Job: a lettered board that warns people about a spraying vehicle. The lettering needs an unbroken field of at least 175 x 120 mm.

Mounting: an upright round bar, 10 mm thick, with two M3 cross screws 96 mm apart. Take the point midway between them as the datum. Nuts on the board's face are 5.5 mm across flats.

Room: the vehicle's side is 235 mm to the right of the bar, and the board must not pass it. Right and left are the vehicle's: the board faces forward, and people who read it see the bar at their right. The roof is 216 mm below the datum.

Wind: 20 m/s square on the board, with rain and chlorine mist. Quantity: 40 a year.

The lettering wants a clear field, so the bar belongs near one edge. The board is 205 x 135 mm, with its screw holes 18 mm from the left edge. That leaves 187 mm to their right, of which the nuts take about 3, and keeps the board 48 mm inside the vehicle's side.

It is flat 5052-H32 sheet, laser-cut and painted. Wind of 20 m/s presses with about 290 Pa. On the 187 mm overhang that makes 0.7 N m. The round bar backs the board only along a line, so this moment passes through the two nuts, 0.35 N m at each. Taken on a strip 10 mm wide, about two nuts, of which the screw hole leaves 6.6 mm, 1.5 mm sheet sees some 140 MPa there. 5052-H32 yields at 160 MPa or more, so it holds, with little to spare.

Two 3.4 mm holes, 48 mm above and below the middle, keep the board from turning on a single screw. The corners are rounded to 3 mm and the edges tumbled, as the board is within people's reach.

CAD program (build123d, mm):

```python
"""Sign. The lettered face, with the nuts, lies on z = 0 and looks to -z; the bar lies on the other face. x points to the vehicle's right, y up."""

from build123d import *

CLEAR = {3: 3.4, 4: 4.5, 5: 5.5, 6: 6.6, 10: 11}
SHEET = 1.5
SIGN = (205, 135)
SIGN_MARGIN = 18
SIGN_SCREWS = (-48, 48)


def pierced(plane, depth, *groups):
    """Round holes square to the plane, depth to each side; each group is a diameter and its places."""
    with BuildSketch(plane) as holes:
        for d, places in groups:
            with Locations(*places):
                Circle(d / 2)
    extrude(holes.sketch, amount=depth, both=True, mode=Mode.SUBTRACT)


with BuildPart() as sign:
    with BuildSketch():
        with Locations((SIGN[0] / 2 - SIGN_MARGIN, 0)):
            RectangleRounded(*SIGN, 3)
    extrude(amount=SHEET)
    pierced(Plane.XY, 2 * SHEET, (CLEAR[3], [(0, z) for z in SIGN_SCREWS]))

result = sign.part
```
